- Holds two 3 mm robot decks 80 mm apart, face to face; three posts share the job at radius 150, 120° apart.
- Each deck is fixed by one M5 x 12 screw on the post's axis, through a 1 mm washer and the deck.
- Worst loads on one post: 155 N down, from a slap on a button near it; 53 N of pull, from a hand on the upper deck's edge opposite.
- A battery's side is 26 mm from one post's axis.
- Customers may want to hang their own kit from the posts at any height.
- Dry, indoors. 90 a year.

A load of 155 N is small for any metal post, so the kit that customers hang on it decides the section. I use 20 × 20 mm slotted profile in 6063-T6: each side has a 6.2 mm slot that takes standard T-nuts at any height. Its corners lie 14 mm from the axis, inside the 26 mm to the battery.

It needs only a square saw cut at 80 mm and a thread in each end. The profile's 4.2 mm core hole is already the tapping size for M5, so nothing is drilled. Threads go 14 mm deep. The screw enters 12 − 1 − 3 = 8 mm, so it can't bottom, and the 53 N pull is trivial for it. Both ends are alike, so the post can't go in upside down.

CAD program (CadQuery, mm):

```python
"""Upper post."""

from math import cos, radians, sin
import cadquery as cq

UPPER_GAP = 80
PROFILE, SLOT_OPEN, SLOT_LIP, SLOT_WIDE, SLOT_DEEP, PROFILE_CORE, PROFILE_TAP = 20, 6.2, 1.8, 11, 6.1, 4.2, 14  # 20 x 20 profile, slot 6


def polar(r, angle):
    return (r * cos(radians(angle)), r * sin(radians(angle)))


def turned(point, angle):
    (c, s), (x, y) = polar(1, angle), point
    return (x * c - y * s, x * s + y * c)


def profile_outline():
    """The corners of the slotted 20 x 20 section."""
    half, lip, floor = PROFILE / 2, PROFILE / 2 - SLOT_LIP, PROFILE / 2 - SLOT_DEEP
    flank = [(floor, floor - 1.1), (SLOT_WIDE / 2 + 1.1, SLOT_WIDE / 2), (lip, SLOT_WIDE / 2), (lip, SLOT_OPEN / 2), (half, SLOT_OPEN / 2), (half, half - 0.8)]
    side = [(x, -y) for x, y in reversed(flank)] + flank
    return [turned(p, a) for a in (0, 90, 180, 270) for p in side]


length = UPPER_GAP
tapped_ends = 2

bar = (
    cq.Workplane("XY")
    .polyline(profile_outline())
    .close()
    .moveTo(0, 0)
    .circle(PROFILE_CORE / 2)
    .extrude(length)
)
for z in (0, length - PROFILE_TAP)[:tapped_ends]:
    bar = bar.cut(cq.Workplane("XY", origin=(0, 0, z)).circle(5 / 2).extrude(PROFILE_TAP))

result = bar
```
